The fork of a bag gripper slides back 480 mm to drop its bag. Two parallel rods guide it and carry the bag's weight; this is one of them.

Distances are from the front face of the fork's head plate, with the fork home:
- The rod stands against that face in a reamed 20 mm socket, 50 mm long. The 12 mm plate has an 11 mm hole behind it, on the rod's axis.
- Two fixed ball-bearing blocks for 20 mm shafts cover 117 to 249 mm. Both must stay fully on the rod over the whole stroke.
- Should the drive come loose, the fork must not slide out of its blocks.
- With the fork half-way back and the bag still on it, the rod is bent by 190 N m where it leaves the socket.
- Dusty air; 240 rods a year.

Balls roll on the rod, so its surface must be hard and ground. I buy hardened, chromed 20 mm shaft and cut it to length with an abrasive disc, since its skin is too hard for a saw blade. This avoids any heat treatment or surface grinding of our own.

The far block ends at 249 mm and the stroke is 480 mm, so 729 mm is the least length at full diameter. I take 730 mm.

Bending by 190 N m gives 190,000 / 785 = 242 MPa, which this steel carries. The section there is solid, because the thread in the fixed end is M10 and only 22 mm deep, well inside the socket. Its screw comes through the head plate and pulls the rod against it.

The other end has an M8 thread, 17 mm deep, for a screw and a large washer. The washer cannot pass a block, so the fork stays captive.

A sharp, square edge at this end could knock balls out of the blocks as the rod is pushed in. It therefore has a chamfer of 1 mm at 45 degrees; that leaves 729 mm at full diameter, just what the stroke needs.

CAD program (CadQuery, mm):

```python
"""Guide rod."""

import math
import cadquery as cq

PITCH = {3: 0.5, 4: 0.7, 5: 0.8, 6: 1, 8: 1.25, 10: 1.5, 12: 1.75, 16: 2, 20: 2.5, 24: 3}
GUIDE_D = 20
GUIDE_L = 730
GUIDE_CHAMFER = 1  # leads the free end into the ball-bearing blocks


def tap(d, depth, level, way):
    r, pitch = d / 2, PITCH[d]
    # the drill goes three pitches past the thread
    core, drilled = r - pitch / 2, depth + 3 * pitch
    profile = [(0, 0), (r, 0), (r, depth), (core, depth), (core, drilled), (0, drilled + core * math.tan(math.radians(20)))]
    return (
        cq.Workplane("XZ")
        .polyline([(x, level + way * z) for x, z in profile])
        .close()
        .revolve(360, (0, 0), (0, 1))
    )


result = (
    cq.Workplane("XY")
    .circle(GUIDE_D / 2)
    .extrude(GUIDE_L)
    .faces(">Z")
    .edges()
    .chamfer(GUIDE_CHAMFER)
    .cut(tap(10, 22, 0, 1))
    .cut(tap(8, 17, GUIDE_L, -1))
)
```
